Cool three thyristor modules, 330 W each, with 350 m³/h of 40 °C air along y. Keep their seat under 75 °C. Origin: the seat's middle, with the duct below.

- Modules: bases 60 × 150 mm at x=-142.5, -12.5, 117.5; M6 threads on 48 × 112 mm.
- Duct: 364 mm wide inside, floor 92 mm below the seat. Outside it, two ledges reach x=±204, with M5 threads at x=±194, y=0 and ±75. Their height follows your design.
- Neighbours before and behind are 181 mm apart.
- Earth bar: M6 threads at x=-192, y=-48 and -28.
- M4 threads, x/y: (-102.5, 27.5, 157.5)/-15; (-66.5, 63.5)/(-60, 73); (-147.5, -17.5, 112.5)/-83.

M6 screws enter the seat up to 10 mm, M4 up to 8 mm. 1,000 a year.

About 1 kW with a 35 K rise needs a lot of fin surface in a low duct. I use 91 fins, 1 mm thick at 4 mm pitch, 72 mm high and 180 mm long: 2.4 m². They span 361 mm of the 364 mm duct, so little air slips past, and clear the floor by 4 mm.

Gaps of 3 mm between 72 mm fins are too deep for ordinary extrusion. The fins are skived from an aluminium bar instead, and the seat is then milled flat, drilled and tapped.

At about 40 W/m²K and 62 % fin efficiency, the fins run 1,000 / (40 × 2.4 × 0.62) = 17 K above air that has itself warmed by 9 K. That gives about 66 °C at the fin roots. The seat is hotter under the modules, which cover less than half of the finned base: their heat loses 330 × 0.016 / (200 × 0.06 × 0.15) = 3 K through the 16 mm of aluminium and, by estimate, 4 K more in spreading sideways. That makes about 73 °C, only 2 K under the limit, to be tested, first under the module at x=-142.5, which has the fewest fins around it.

The base is 404 × 180 × 16 mm. Its edges rest on the ledges, through six 5.5 mm holes. The M6 holes are drilled 13 mm deep, leaving 3 mm above the fins.

CAD program (FreeCAD, mm):

```python
"""Heat sink. Skived fins hang under the base; the origin is the middle of the milled top face."""

import FreeCAD as App
import Part
from FreeCAD import Vector

SIDES = (-1, 1)
CLEAR = {2.5: 2.9, 3: 3.4, 4: 4.5, 5: 5.5, 6: 6.6, 8: 8.4, 10: 11, 12: 13.5}
BOND_SCREW_X = -192
BOND_SCREW_Y = (207, 227)
PHASE_PITCH = 130
PHASE_X = (-PHASE_PITCH, 0, PHASE_PITCH)  # C, B, A
LOAD_X = [x - PHASE_PITCH / 4 for x in PHASE_X]
MODULE_HOLES = (48, 112)
MODULE_SHIFT, MODULE_Y = 20, 255  # to the right of its load terminal
MODULE_X = [x + MODULE_SHIFT for x in LOAD_X]
SINK_W, SINK_L, SINK_BASE = 404, 180, 16
FIN_T, FIN_PITCH, FIN_H, FIN_COUNT = 1, 4, 72, 91
LEDGE_SCREW_X, SINK_SCREW_Y = 194, (-75, 0, 75)
SINK_TAPS = {6: (5, 11, 13), 4: (3.3, 9, 12)}  # drill, thread depth, drilled depth
BARRIER_X = 85
BARRIER_SCREW_X = -9
BARRIER_SCREW_Y = (195, 328)
PROBE_X = 40
PROBE_Y = 240
ANCHOR_EYE = 10
SENSOR_TIE_X = 5
SENSOR_TIE_Y = 172


def corners(size):
    return [Vector(a * size[0] / 2, b * size[1] / 2, 0) for a in SIDES for b in SIDES]


BARRIERS = [Vector(x + BARRIER_X, 0, 0) for x in MODULE_X[:2]]
SINK = Vector(0, MODULE_Y, 0)
SINK_SCREWS = [SINK + Vector(s * LEDGE_SCREW_X, y, 0) for s in SIDES for y in SINK_SCREW_Y]
MODULES = [Vector(x, MODULE_Y, 0) for x in MODULE_X]
MODULE_FEET = [module + corner for module in MODULES for corner in corners(MODULE_HOLES)]
PROBES = [Vector(x + PROBE_X, PROBE_Y, 0) for x in MODULE_X]
BARRIER_FEET = [barrier + Vector(BARRIER_SCREW_X, y, 0) for barrier in BARRIERS for y in BARRIER_SCREW_Y]
ANCHORS = [Vector(x + SENSOR_TIE_X, SENSOR_TIE_Y, 0) for x in MODULE_X]
ANCHOR_FEET = [anchor + Vector(-ANCHOR_EYE, 0, 0) for anchor in ANCHORS]
BOND_FEET = [Vector(BOND_SCREW_X, y, 0) for y in BOND_SCREW_Y]
SINK_THREADS = {6: MODULE_FEET + BOND_FEET, 4: PROBES + BARRIER_FEET + ANCHOR_FEET}


def pierce(shape, places, d, depth):
    """Holes from the face at each place into the metal."""
    return shape.cut([Part.makeCylinder(d / 2, depth, place, Vector(0, 0, -1)) for place in places])


# Base and fins in one profile, drawn on the end face
y = -SINK_L / 2
fin_end = -SINK_BASE - FIN_H
points = [Vector(-SINK_W / 2, y, 0), Vector(-SINK_W / 2, y, -SINK_BASE)]
for i in range(FIN_COUNT):
    x = (i - (FIN_COUNT - 1) / 2) * FIN_PITCH
    points += [
        Vector(x - FIN_T / 2, y, -SINK_BASE),
        Vector(x - FIN_T / 2, y, fin_end),
        Vector(x + FIN_T / 2, y, fin_end),
        Vector(x + FIN_T / 2, y, -SINK_BASE),
    ]
points += [Vector(SINK_W / 2, y, -SINK_BASE), Vector(SINK_W / 2, y, 0)]
profile = Part.Face(Part.makePolygon(points + points[:1]))
sink = profile.extrude(Vector(0, SINK_L, 0))

sink = pierce(sink, [place - SINK for place in SINK_SCREWS], CLEAR[5], SINK_BASE)
for d, feet in SINK_THREADS.items():
    drill, thread, deep = SINK_TAPS[d]
    places = [foot - SINK for foot in feet]
    sink = pierce(sink, places, d, thread)
    sink = pierce(sink, places, drill, deep)

result = sink
Part.show(result)
```
